Twelve cast rails form the top of a welding table, and each is screwed down at three places. Under each row of screws runs a square steel tube, 76.2 mm wide and 1,185 mm long, with a flat top about 57 mm wide. Its wall is 4.76 mm, too thin to hold the screws. Design what goes between tube and rails.

From one end of the tube, the M10 screws stand at 42.5 mm and then every 100 mm, twelve in all, on the tube's centre line. Each rail rests on levelling shims 30 mm across and 0.1 to 2 mm thick. The screws reach 11 mm below the rail. The table carries 200 kg of work in a dusty welding shop. With three rows to a table, we need 2,400 a year.

Three turns of M10 thread in the tube's wall would not hold a rail, so the thread gets its own bar: S235 flat, 38.1 x 12.7 mm, sawn to the tube's 1,185 mm and welded on top. S235 welds to the tube without preheating.

The thickness follows from the screws. They reach 9 to 10.9 mm into the bar, six turns or more, and even with the thinnest shim they stop short of the tube. The width supports the whole 30 mm shim and leaves over 9 mm of flat tube on each side for the weld.

The twelve M10 holes go right through, on the centre line, 42.5 mm from the end and then at 100 mm pitch. They are drilled and tapped in a jig, which keeps the pitch equal on all three strips, so that every rail finds its screws.

CAD program (CadQuery, mm):

```python
"""Bearer strip."""

import cadquery as cq

RAILS = 12
RAIL_PITCH = 100
RAIL_GAP = 15
STRIP = (38.1, 12.7)

BEARER_LENGTH = RAILS * RAIL_PITCH - RAIL_GAP

result = (
    cq.Workplane("XY")
    .rect(*STRIP)
    .extrude(BEARER_LENGTH)
    .faces(">Y")
    .workplane(centerOption="CenterOfBoundBox")
    .rarray(1, RAIL_PITCH, 1, RAILS)
    .hole(10)
)
```
